This part holds the dry motor of a brake thruster and stands on the brake's foot pin. Z rises from the pin, X runs along it.

- Foot: two bushes for 25 mm bores, pressed in from the gap. Their 3 mm flanges leave 60 mm between them; 120 mm overall.
- Stator: 120 mm across, Z 56 to 111, windings 22 mm beyond each end, air gap 0.3 mm. An M6 set screw at X 0, Z 94, reached through the terminal room, locks it.
- Lower bearing: 32 × 9 mm from Z 35, on a wave washer 1.6 mm high.
- Casting above: joint at Z 117, outline X ±97.5, Y −97 to 157. Four M10 screws at X ±85, Y −84.5 and 144.5. Centring bore 180 mm, 10 deep. A 6 mm dowel at X 0, Y 102, 10 mm deep in each casting, sets its angle.
- Room for six motor terminals, closed at Y 118 by a 96 × 86 mm lid centred on Z 64, with M5 screws at ±42.5 and ±37.5. M20 cable entry, 7 mm thread. The terminal board lies at Y 82 on two M4 screws at X 0, Z 64 and 82; an M4 earth screw sits at X −26, Z 35. The motor's leads come down from the joint through a 12 mm sleeve at X 0, Y 75.5.
- Drain plug M12 × 1.5 in the floor at X 0, Y −41.
- 1,260 N on the foot, weight included; about 100 W of motor heat, no fan.
- Outdoors, hosed down; 1,500 a year.

Foot, motor barrel and terminal room become one A356 gravity die casting, so no joint lies between them. A slide forms the terminal room.

The 0.3 mm air gap governs the machining: spigot, stator seat and bearing seat all open toward the joint and are turned in one chucking. The stator rests on a shoulder at Z 56. The floor is 8 mm thick and leaves 3 mm under the windings.

The spigot carries an O-ring groove 176 mm across. Against the 180 mm bore it squeezes a 2.5 mm cord by 20%, however the 9 mm flange bends.

Each lug is 27 mm thick. Half the load on a 25 × 22 mm seat gives 630 / 550 = 1.1 MPa. Eighteen fins, 4.5 mm thick at their lower ends, shed heat at the sides and back. The terminal room's side walls are 8 mm thick, so the cable entry keeps 7 mm of thread after spot facing.

CAD program (CadQuery, mm):

```python
"""Motor housing."""

import math
import cadquery as cq

LUG_OUTER = 120
DRAFT = 1.5
STOCK = 1.5  # machining allowance
ROOT_R = 1.5
HALF_WIDTH, FRONT, BACK, CORNER_R = 97.5, 157, 97, 12.5  # the joint outline, from the axis
BOLT_X = HALF_WIDTH - CORNER_R
BOLTS = [(side * BOLT_X, y) for side, y in ((1, FRONT - CORNER_R), (-1, FRONT - CORNER_R), (-1, CORNER_R - BACK), (1, CORNER_R - BACK))]
BOLT_HOLE = 11
SPOT_D = 25
SPOT_DEPTH = 1
DOWEL_D = 6
DOWEL_DEPTH = 10
DOWEL_PRESS = 0.02
CLOCK_DOWEL = (0, 102)
LEAD_IN = 0.5
MOTOR_FACE, MOTOR_FLANGE_T, MOTOR_BOSS_T = 117, 9, 22
CORNER_PAD_W, CORNER_PAD_H = 33, 3
UNDERSIDE, FLOOR_Z, BARREL_R = 23, 31, 69
LUG_T, LUG_TIP, LUG_TIP_W, LUG_ROOT_W, LUG_KNEE, LUG_FACED_TO = 27, 20, 42, 58, 4, 18
FIN_START, FIN_T = 60, 4.5
FINS = [(9, 93), (27, 93), (45, 85)]  # distance from the middle plane, tip from the axis
BOX_W = 96
BOX_L = 86
BOX_Z = 64
BOX_FACE = 118
BOX_WALL, BOX_SIDE = 6, 8  # the sides take the gland's whole thread
LID_SCREWS = [(x * (BOX_W / 2 - 5.5), y * (BOX_L / 2 - 5.5)) for x, y in ((1, 1), (-1, 1), (-1, -1), (1, -1))]
LID_SCREW_D = 5
LID_BOSS_W = 16
LID_TAP = 12
GLAND_X, GLAND_Y, GLAND_Z, GLAND_D, GLAND_SEAT_D = SPOT_DEPTH - BOX_W / 2, 101, 61, 20, 29  # M20 x 1.5
LEAD_HOLE_D = 11.5
LEAD_Y = 75.5
LEAD_SLEEVE_Z = 99
DRAIN_AT, DRAIN_D, DRAIN_SEAT_D = (0, -41), 12, 20  # M12 x 1.5 in the floor
BOARD_Y, BOARD_Z, BOARD_SCREW_PITCH, POST_D, POST_TAP = 82, 73, 18, 10, 10
EARTH_X, EARTH_Z = -26, 35
POSTS = [(0, BOARD_Z - BOARD_SCREW_PITCH / 2), (0, BOARD_Z + BOARD_SCREW_PITCH / 2), (-EARTH_X, EARTH_Z)]  # in the plane of the lid
STATOR_D = 120
STACK = 55
STATOR_Z = 56
STATOR_SCREW_Z = 94
SPIGOT_D, SPIGOT_BORE, SPIGOT_L = 180, 168, 9
MOTOR_GROOVE_D = 176
MOTOR_GROOVE_W = 3.15
MOTOR_GROOVE_Z = 4
LOWER_BEARING = (15, 32, 9)
SHAFT_Z = 35
WAVE_H = 1.6
BEARING_BOSS_D = 46
FLOATING_SEAT_D = LOWER_BEARING[1] + 0.02  # the lower bearing slides on its wave washer
EDGE_R = 4
SPIGOT_PLAY = 0.08
SET_SCREW_D = 6
FOOT_BUSH_D = 25


def lean(height, angle=DRAFT):
    return height * math.tan(math.radians(angle))


def revolved(*points):
    """A polygon of (radius, z) revolved about Z."""
    return cq.Workplane("XZ").polyline(points).close().revolve(360, (0, 0, 0), (0, 1, 0))


def lead_in(diameter, size=LEAD_IN):
    """The chamfer at the mouth of a hole that goes down from z = 0."""
    depth = size + 0.2
    return revolved((0, 0), (diameter / 2 + size, 0), (diameter / 2 - 0.2, -depth), (0, -depth))


def drilled(diameter, depth, tapped=0, tap_depth=0):
    """A blind hole that goes down from z = 0 and ends in the drill's point; its thread is plain, at the major diameter."""
    mouth = [(tapped / 2, 1), (tapped / 2, -tap_depth), (diameter / 2, -tap_depth)] if tapped else [(diameter / 2, 1)]
    return revolved((0, 1), *mouth, (diameter / 2, -depth), (0, -depth - 0.3 * diameter))


def ring(z):
    """Selects the circles about the Z axis at this height."""
    return cq.selectors.BoxSelector((-1, -1, z - 0.1), (1, 1, z + 0.1))


def rounded_rectangle(width, height, radius):
    return cq.Sketch().rect(width, height).vertices().fillet(radius)


def facing_y(y):
    """A plane that looks along +Y; its x is -X and its y is Z."""
    return cq.Plane(origin=(0, y, 0), xDir=(-1, 0, 0), normal=(0, 1, 0))


def box_mouth():
    return (
        cq.Sketch()
        .rect(BOX_W - 2 * BOX_SIDE, BOX_L - 2 * BOX_WALL)
        .push(LID_SCREWS)
        .rect(LID_BOSS_W, LID_BOSS_W, mode="s")
        .reset()
        .vertices()
        .fillet(2.5)
    )


def terminal_pocket():
    """The room in the terminal box, which a slide forms."""
    depth = BOX_FACE + 2 * STOCK
    pocket = (
        cq.Workplane(facing_y(depth))
        .center(0, BOX_Z)
        .placeSketch(box_mouth())
        .extrude(-(depth - BARREL_R / 2), taper=1)
    )
    barrel = cq.Workplane("XY").circle(BARREL_R).extrude(MOTOR_FACE)
    # posts of the board and the earth screw
    posts = cq.Workplane(facing_y(BOARD_Y + STOCK)).pushPoints(POSTS).circle(POST_D / 2).extrude(-25, taper=-2)
    return pocket.cut(barrel).cut(posts)


def motor_housing_casting():
    top, flange = MOTOR_FACE + STOCK, MOTOR_FACE - MOTOR_FLANGE_T
    lug_x = (LUG_OUTER - LUG_T) / 2
    casting = (
        revolved((0, UNDERSIDE), (BARREL_R, UNDERSIDE), (BARREL_R + lean(flange - UNDERSIDE, 1), flange), (0, flange))
        .faces("<Z")
        .edges()
        .fillet(5)
    )
    joint = (
        cq.Workplane("XY", origin=(0, (FRONT - BACK) / 2, top))
        .placeSketch(rounded_rectangle(2 * HALF_WIDTH, FRONT + BACK, CORNER_R))
        .extrude(flange - top, taper=DRAFT)
    )
    casting = casting.union(joint).edges(ring(flange)).fillet(3)
    for x, y in BOLTS:
        turn = math.degrees(math.atan2(math.copysign(1, y), math.copysign(1, x))) - 45
        casting = casting.union(corner_boss().rotate((0, 0, 0), (0, 0, 1), turn).translate((x, y, flange)))
    inner_r, outer_r, spigot_top = SPIGOT_BORE / 2 - STOCK, SPIGOT_D / 2 + STOCK, top + SPIGOT_L
    spigot = revolved((inner_r - 0.5, top - 1), (outer_r + 0.5, top - 1), (outer_r, spigot_top), (inner_r, spigot_top))
    casting = casting.union(spigot).edges(ring(top)).fillet(ROOT_R)
    for offset, tip in FINS:  # cooling fins on both sides and on the back
        fin = cooling_fin(tip)
        for turn in (0, 180, 270):
            for side in (-1, 1):
                casting = casting.union(fin.translate((0, side * offset, 0)).rotate((0, 0, 0), (0, 0, 1), turn))
    # terminal box
    box_length = BOX_FACE - BARREL_R / 3
    terminal_box = (
        cq.Workplane("XY", origin=(0, BOX_FACE + STOCK + lean(BOX_L, 0.75) - box_length / 2, flange))
        .placeSketch(rounded_rectangle(BOX_W + 1.5, box_length, 2))
        .extrude(BOX_Z - BOX_L / 2 - flange, taper=0.75)
    )
    casting = casting.union(terminal_box)
    for side in (-1, 1):  # foot lugs
        sections = [
            cq.Workplane("XY", origin=(side * lug_x, 0, z)).rect(LUG_T + 2.2 + 2 * lean(z + LUG_TIP, 0.75), width).val()
            for z, width in ((-LUG_TIP, LUG_TIP_W), (LUG_KNEE, LUG_ROOT_W - 1.5), (STATOR_Z - 10, LUG_ROOT_W))
        ]
        casting = casting.union(cq.Workplane(obj=cq.Solid.makeLoft(sections, True)))
    stator_r, boss_top = STATOR_D / 2 - STOCK, SHAFT_Z + LOWER_BEARING[2]
    seat_r = LOWER_BEARING[1] / 2 - STOCK
    room = revolved((0, FLOOR_Z), (seat_r - 3, FLOOR_Z), (seat_r - 2.8, SHAFT_Z), (seat_r - 0.4, SHAFT_Z), (seat_r, boss_top), (BEARING_BOSS_D / 2, boss_top),
                    (BEARING_BOSS_D / 2 + 0.5, FLOOR_Z + 3), (BEARING_BOSS_D / 2 + 3.5, FLOOR_Z), (stator_r - 6, FLOOR_Z), (stator_r - 2, FLOOR_Z + 4),
                    (stator_r - lean(STACK + 7, 1), STATOR_Z), (stator_r, top), (0, top))
    return casting.cut(room).cut(terminal_pocket())


def corner_boss():
    """A screw's boss on its low pad, which hangs from z = 0; the housing's corner lies toward +X and +Y."""
    edge_r = CORNER_R - 0.5
    middle = edge_r - CORNER_PAD_W / 2
    pad = (
        cq.Sketch()
        .push([(middle, middle)])
        .rect(CORNER_PAD_W, CORNER_PAD_W)
        .reset()
        .vertices(">X and >Y")
        .fillet(edge_r)
        .reset()
        .vertices("<X or <Y")
        .fillet(EDGE_R)
    )
    end = -(MOTOR_BOSS_T - MOTOR_FLANGE_T + STOCK)
    boss = revolved((0, end), (CORNER_R - 2, end), (CORNER_R - 1, -CORNER_PAD_H), (0, -CORNER_PAD_H))
    return cq.Workplane("XY").placeSketch(pad).extrude(-CORNER_PAD_H, taper=5).union(boss)


def spigot_outline():
    """The motor housing's spigot with the O-ring's groove, from its end down to the joint face."""
    spigot_r, end, groove_z, groove = (SPIGOT_D - SPIGOT_PLAY) / 2, MOTOR_FACE + SPIGOT_L, MOTOR_FACE + MOTOR_GROOVE_Z, MOTOR_GROOVE_W / 2
    return [(spigot_r - LEAD_IN, end), (spigot_r, end - LEAD_IN), (spigot_r, groove_z + groove), (MOTOR_GROOVE_D / 2, groove_z + groove),
            (MOTOR_GROOVE_D / 2, groove_z - groove), (spigot_r, groove_z - groove), (spigot_r, MOTOR_FACE)]


def cooling_fin(tip):
    root, height = BARREL_R / 2, MOTOR_FACE - MOTOR_FLANGE_T - FIN_START
    return (
        cq.Workplane("XY", origin=((root + tip + 1) / 2, 0, FIN_START + height))
        .rect(tip + 1 - root, FIN_T + 2 * lean(height, 1))
        .extrude(-height, taper=1)
        .faces("<Z")
        .edges(">X")
        .fillet(4)
    )


seat_z, spigot_end = SHAFT_Z - WAVE_H, MOTOR_FACE + SPIGOT_L
above = spigot_end + 2 * STOCK
housing = motor_housing_casting()
housing = housing.cut(revolved((0, spigot_end), *spigot_outline(), (2 * FRONT, MOTOR_FACE), (2 * FRONT, above), (0, above)))

# the spigot's inside, the stator's and the bearing's seats
seat_r, seat_top, stator_r = FLOATING_SEAT_D / 2, SHAFT_Z + LOWER_BEARING[2], STATOR_D / 2
housing = housing.cut(
    revolved((0, seat_z), (seat_r, seat_z), (seat_r, seat_top - LEAD_IN), (seat_r + LEAD_IN, seat_top), (seat_r + LEAD_IN, STATOR_Z),
             (stator_r, STATOR_Z), (stator_r, MOTOR_FACE - LEAD_IN), (stator_r + LEAD_IN, MOTOR_FACE),
             (SPIGOT_BORE / 2, MOTOR_FACE), (SPIGOT_BORE / 2, above), (0, above))
)

# the leads' way into the box
lead_at = (0, LEAD_Y, MOTOR_FACE)
housing = housing.cut(cq.Workplane("XY", origin=lead_at).circle(LEAD_HOLE_D / 2).extrude(LEAD_SLEEVE_Z - MOTOR_FACE))
housing = housing.cut(lead_in(LEAD_HOLE_D).translate(lead_at))

dowel_at = (*CLOCK_DOWEL, MOTOR_FACE)
housing = housing.cut(drilled(DOWEL_D - DOWEL_PRESS, DOWEL_DEPTH + 1).translate(dowel_at))
housing = housing.cut(lead_in(DOWEL_D).translate(dowel_at))

drain = cq.Workplane("XY", origin=(*DRAIN_AT, UNDERSIDE))
housing = housing.cut(drain.circle(DRAIN_SEAT_D / 2).extrude(SPOT_DEPTH))
housing = housing.cut(drain.circle(DRAIN_D / 2).extrude(FLOOR_Z - UNDERSIDE + 1))

bolts_z = MOTOR_FACE - MOTOR_BOSS_T
housing = housing.cut(cq.Workplane("XY", origin=(0, 0, bolts_z)).pushPoints(BOLTS).circle(BOLT_HOLE / 2).extrude(MOTOR_BOSS_T))
housing = housing.cut(cq.Workplane("XY", origin=(0, 0, bolts_z)).pushPoints(BOLTS).circle(SPOT_D / 2).extrude(-2 * STOCK))

# the lugs' cheeks
for x, width in ((0, LUG_OUTER - 2 * LUG_T), (-LUG_OUTER / 2 - 5, 10), (LUG_OUTER / 2 + 5, 10)):
    housing = housing.cut(cq.Workplane("XY", origin=(x, 0, LUG_FACED_TO)).rect(width, 2 * LUG_ROOT_W).extrude(-2 * LUG_ROOT_W))
housing = housing.cut(cq.Workplane("YZ").circle(FOOT_BUSH_D / 2).extrude(LUG_OUTER, both=True))

# the lid's face
housing = housing.cut(
    cq.Workplane(facing_y(BOX_FACE))
    .center(0, MOTOR_FACE - MOTOR_FLANGE_T - 0.5 - BOX_L)
    .rect(2 * BOX_W, 2 * BOX_L)
    .extrude(5)
)
lid_hole = drilled(4.2, LID_TAP + 3, LID_SCREW_D, LID_TAP).val()
housing = housing.cut(
    cq.Workplane(facing_y(BOX_FACE))
    .pushPoints([(x, BOX_Z + y) for x, y in LID_SCREWS])
    .eachpoint(lambda loc: lid_hole.moved(loc), True)
)
housing = housing.cut(
    cq.Workplane(facing_y(BOX_FACE)).center(0, STATOR_SCREW_Z).circle(SET_SCREW_D / 2).extrude(BARREL_R / 2 - BOX_FACE)
)

post_hole = drilled(3.3, POST_TAP + 2.5, 4, POST_TAP).val()
housing = housing.cut(cq.Workplane(facing_y(BOARD_Y)).pushPoints(POSTS).circle(POST_D / 2 + 1).extrude(BOX_FACE - BOARD_Y))
housing = housing.cut(cq.Workplane(facing_y(BOARD_Y)).pushPoints(POSTS).eachpoint(lambda loc: post_hole.moved(loc), True))

gland = cq.Workplane("YZ", origin=(GLAND_X, GLAND_Y, GLAND_Z))
housing = housing.cut(gland.circle(GLAND_SEAT_D / 2).extrude(-3))
housing = housing.cut(gland.circle(GLAND_D / 2).extrude(2 * BOX_WALL))

result = housing
```
